We need the rung for the upper sections of a multi-position ladder, 240,000 a year. It joins two box rails that stand 280 mm apart. Each rail is 25 mm wide and 55 mm deep, with 1.5 mm side walls, and has a 25.4 mm square opening with 6.2 mm corners through both walls, centred on its depth.

The rung must hold the rails together for life and carry 1,500 N anywhere, also at a tread's edge. The ladder leans 16 degrees, and this section may be used either way up; a level tread at least 20 mm deep is wanted both ways.

From outside, a 14 mm locking pin enters each end, reaching 20 mm past the rail's outer face, and must find its way in with the section 3 mm too high or low. Nothing may stand out more than 1.5 mm beyond the rail's outer face, or beyond its front and back. Rain gets in.

One extrusion in aluminium 6061 does it all, supplied in T4 and aged to T6 once it is in the rails. A 25 mm square core with a 1.5 mm wall goes through the rails. Being square, it can't turn when someone stands on a tread's edge, and its bore leaves the 14 mm pin about 4 mm of room above and below.

Two ribbed treads, 24 mm wide plus rounded edges, are tilted 16 degrees so that one is level whichever way up the section stands. Two 1.5 mm webs under each tread close a box, so that its edges don't hang from a single rib.

After sawing, the treads are cut back to 280 mm, which leaves shoulders that space the rails. The core is then expanded to fill the openings, with a bead behind each wall, and flared to 28 mm outside. The lip stands out 1.2 mm. The flare stretches the core's outline from 90 to 99 mm, or 10%, and would split it in T6, which is only good for about 8%. So rails and rungs are joined in T4, and the bare frame is then aged to T6, 8 h at 175 °C.

The core at the rail is the weakest section. With fixed ends it sees most when the load stands a third of the way along: 1,500 × 280 × 4 / 27 / 870 mm³ = 72 MPa, well under the 240 MPa at which T6 yields.

The part in CadQuery (millimetres):

```python
"""Inner rung. With straight_end: as it is before its ends are expanded and flared."""

from math import radians, tan
import cadquery as cq

CLEAR = 280
STANDING = 32
LEAN = STANDING / 2
RAIL_W = 25
RAIL_WALL = 1.5
CORE_WALL, CORE_FIT, BEAD, WEB_Y = 1.5, 0.2, 1, 5.7  # the core swells into the openings, and to a bead behind each wall
CORE, CORE_R, LIP, LIP_T = 25, 6, 1.5, 1.2  # the rung's square core, and its flare on the rail
TREAD_W = 24
TREAD_T = 2
TREAD_Z = 24
GRIP_R = 0.6


def core_outline(grown):
    return cq.Sketch().rect(CORE + 2 * grown, CORE + 2 * grown).vertices().fillet(CORE_R + grown).reset()


def core_tube(length):
    plane = cq.Workplane("YZ", origin=(-length / 2, 0, 0))
    bore = plane.placeSketch(core_outline(-CORE_WALL)).extrude(length)
    return plane.placeSketch(core_outline(0)).extrude(length).cut(bore)


def core_loft(rows, inset):
    outlines = [core_outline(grown - inset).moved(cq.Location((0, 0, x))) for x, grown in rows]
    return cq.Workplane("YZ", origin=(CLEAR / 2, 0, 0)).placeSketch(*outlines).loft(ruled=True, clean=False)


def inner_rung_profile(length):
    """Two treads, so that one is level whichever way up the section is; each closes a box with its two webs."""
    plane = cq.Workplane("YZ", origin=(-length / 2, 0, TREAD_Z)).transformed(rotate=(0, 0, LEAN))
    tread = (
        plane.center(0, -TREAD_T / 2).rect(TREAD_W, TREAD_T).extrude(length)
        .union(plane.pushPoints([(TREAD_W / 2, -1.2), (-TREAD_W / 2, -1.2)]).circle(1.8).extrude(length))
        .union(plane.rarray(4, 1, 5, 1).circle(GRIP_R).extrude(length))
    )
    for y in (WEB_Y, -WEB_Y):
        bottom = (CORE - CORE_WALL) / 2
        height = TREAD_Z + y * tan(radians(LEAN)) - (CORE - CORE_WALL + TREAD_T) / 2
        web = (
            cq.Workplane("YZ", origin=(-length / 2, 0, 0))
            .center(y, bottom + height / 2)
            .rect(CORE_WALL, height)
            .extrude(length)
        )
        tread = tread.union(web)
    return core_tube(length).union(tread).union(tread.mirror("XY"))


straight_end = 0

rung = inner_rung_profile(CLEAR)
if straight_end:
    rung = rung.union(core_tube(CLEAR + 2 * (RAIL_W + straight_end)))
else:
    beads = [(RAIL_WALL, CORE_FIT), (RAIL_WALL + 1, BEAD), (RAIL_WALL + 3, BEAD), (RAIL_WALL + 5, CORE_FIT)]
    swaged = [(0, CORE_FIT), *beads, *[(RAIL_W - x, grown) for x, grown in reversed(beads)], (RAIL_W + LIP_T, CORE_FIT)]
    lip = [(RAIL_W, LIP), (RAIL_W + LIP_T / 3, LIP), (RAIL_W + LIP_T, 0)]
    end = (
        core_loft(swaged[:-1] + [(RAIL_W, CORE_FIT)], 0)
        .union(core_loft(lip, 0), clean=False)
        .cut(core_loft(swaged, CORE_WALL), clean=False)
    )
    rung = rung.union(end, clean=False).union(end.mirror("YZ"), clean=False)

result = rung
```
